Design the rod that pushes and pulls the upper arm of a palletizing robot from a crank at its shoulder.

Take the crank pin's axis and the rod's middle plane as datums. The second pin is parallel, 945 mm away. Both pins are 35 mm in diameter and sit in forks with a 68 mm gap, centred on the middle plane. Around each pin there is 60 mm of free radius. Each end runs on two sealed ball bearings, 35 × 72 × 27 mm, with a 6 mm spacer between their inner rings.

The crank's peak torque of 7,800 N m acts on a 400 mm lever. At the worst angle, 25°, that makes 46 kN along the rod, in either direction and at every cycle. The rod swings but carries nothing sideways. The hall is dusty. Yearly need: 100.

At 46 kN in compression a rod this long might buckle, so that comes first. The shank is an I-section, 54 mm deep and 44 mm wide, with a 24 mm web. Its smaller second moment is about 180,000 mm⁴, which gives π² × 169,000 × 180,000 / 945² = 336 kN, seven times the load. Direct stress stays near 30 MPa.

Ductile iron, sand cast, suits the shape: the parting lies on the middle plane, the grooves draw out to both sides, and the shank flares into the eyes with large radii.

The eyes are 60 mm wide, which leaves 4 mm to each fork cheek, and 110 mm across, inside the free radius. Each is bored from both faces to 71.98 mm for the bearings. A 6 mm lip stays in the middle and sets the outer rings as far apart as the spacer sets the inner ones. About 19 mm of iron surrounds each bearing.

The model, in build123d:

```python
"""Drive rod."""

import math
from collections import namedtuple
from functools import cache
from build123d import *

Around = namedtuple("Around", "x y r")  # a circle that an outline wraps round
CUT = Mode.SUBTRACT
LOWER_ARM = 945
DRAFT, STOCK = 1.5, 4  # sand castings: draft, and stock on machined faces
EYE_OPEN = 64
DRIVE_EYE = 60
FORK_R = 56
N7 = 0.02
Bearing = namedtuple("Bearing", "bore d wide cup seat")
ROD_BEARING = Bearing(35, 72, 27, 27, 72 - N7)
FIXTURE_D = 6.8
ROD_FIXTURE = [(114, 0), (LOWER_ARM - 114, 0)]


def outline(*points):
    """An anticlockwise outline through corners (x, y), rounded corners (x, y, radius) and circles Around(x, y, r)."""
    spots = [Vector(p[0], p[1]) for p in points]
    wraps = [p.r if isinstance(p, Around) else 0 for p in points]
    ways = []
    for k in range(len(points)):
        n = (k + 1) % len(points)
        step = spots[n] - spots[k]
        ways.append(step.normalized().rotate(Axis.Z, -math.degrees(math.asin((wraps[n] - wraps[k]) / step.length))))
    bends = []
    for k, (point, spot, wrap) in enumerate(zip(points, spots, wraps)):
        come, go = ways[k - 1], ways[k]
        turn = math.atan2(come.cross(go).Z, come.dot(go))
        if wrap:
            out, sweep_angle = Vector(come.Y, -come.X) * wrap, math.degrees(turn) % 360
            bends.append([spot + out.rotate(Axis.Z, sweep_angle * share) for share in (0, 0.5, 1)])
        elif len(point) > 2:
            back = point[2] * math.tan(abs(turn) / 2)
            crown = spot + (go - come).normalized() * point[2] * (1 / math.cos(turn / 2) - 1)
            bends.append([spot - come * back, crown, spot + go * back])
        else:
            bends.append([spot])
    edges = []
    for before, bend in zip(bends[-1:] + bends, bends):
        edges.append(Edge.make_line(before[-1], bend[0]))
        if len(bend) == 3:
            edges.append(Edge.make_three_point_arc(*bend))
    face = Face(Wire(edges))
    return face if face.normal_at().Z > 0 else -face


def slot(a, b, wide):
    return outline(Around(*a, wide / 2), Around(*b, wide / 2))


def disc(d, at=(0, 0)):
    return Face(Wire.make_circle(d / 2, Plane((*at, 0))))


def rounds(d, z0, z1, at=((0, 0),), mode=Mode.ADD, on=Plane.XY):
    extrude([on.offset(z0) * disc(d, p) for p in at], z1 - z0, dir=on.z_dir, mode=mode)


def holes(d, z0, z1, at=((0, 0),), on=Plane.XY):
    rounds(d, z0, z1, at, CUT, on)


def seat(d, mouth, floor, at=((0, 0),), on=Plane.XY, lead=1):
    """A fitting bore with a lead-in chamfer at its mouth."""
    inward = math.copysign(lead, floor - mouth)
    turned([(0, mouth), (d / 2 + lead, mouth), (d / 2, mouth + inward), (d / 2, floor), (0, floor)], CUT, at, on)


def turned(profile, mode=Mode.ADD, at=((0, 0),), on=Plane.XY):
    """A profile of (radius, height) revolved about the plane's normal."""
    for x, y in at:
        place = on.location * Pos(x, y)
        revolve(place * (Plane.XZ * outline(*profile)), Axis.Z.located(place), mode=mode)


def drafted(face, z0, z1, parting=None, edge=0, mode=Mode.ADD, on=Plane.XY, draft=DRAFT):
    """A cast slab that tapers away from its parting (z0 if none is given), with rounded outer edges."""
    parting = z0 if parting is None else parting
    ends = [z for z in (z0, z1) if z != parting]
    with BuildPart() as cast:
        for z in ends:
            extrude(Pos(0, 0, parting) * (face if z > parting else -face), abs(z - parting), taper=draft)
        if edge:
            fillet([e for f in cast.faces().filter_by(Plane.XY) if abs(f.center().Z - parting) > 0.01 for e in f.edges()], edge)
    add(on * cast.part, mode=mode)


def rod_eyes(length, r, wide):
    for x in (0, length):
        drafted(disc(2 * r, (x, 0)), -wide / 2 - STOCK, wide / 2 + STOCK, 0)


def shank(length, r, half, flare):
    return outline(Around(0, 0, r), (flare, -half, 200), (length - flare, -half, 200), Around(length, 0, r), (length - flare, half, 200), (flare, half, 200))


@cache
def drive_rod_blank():
    with BuildPart() as rod:
        drafted(shank(LOWER_ARM, 48, 27, 85), -22, 22, 0, edge=5)
        for s in (1, -1):
            drafted(slot((110, 0), (LOWER_ARM - 110, 0), 34), s * 23, s * 12, edge=3, mode=CUT, draft=10)
        rod_eyes(LOWER_ARM, FORK_R - 1, DRIVE_EYE)
    return rod.part


eyes = [(0, 0), (LOWER_ARM, 0)]
with BuildPart() as rod:
    add(drive_rod_blank())
    for s in (1, -1):
        holes(120, s * DRIVE_EYE / 2, s * DRIVE_EYE, eyes)
        seat(ROD_BEARING.seat, s * DRIVE_EYE / 2, s * (DRIVE_EYE / 2 - ROD_BEARING.wide), eyes)
    holes(EYE_OPEN, -DRIVE_EYE, DRIVE_EYE, eyes)
    holes(FIXTURE_D, -30, 30, ROD_FIXTURE)

result = rod.part
```
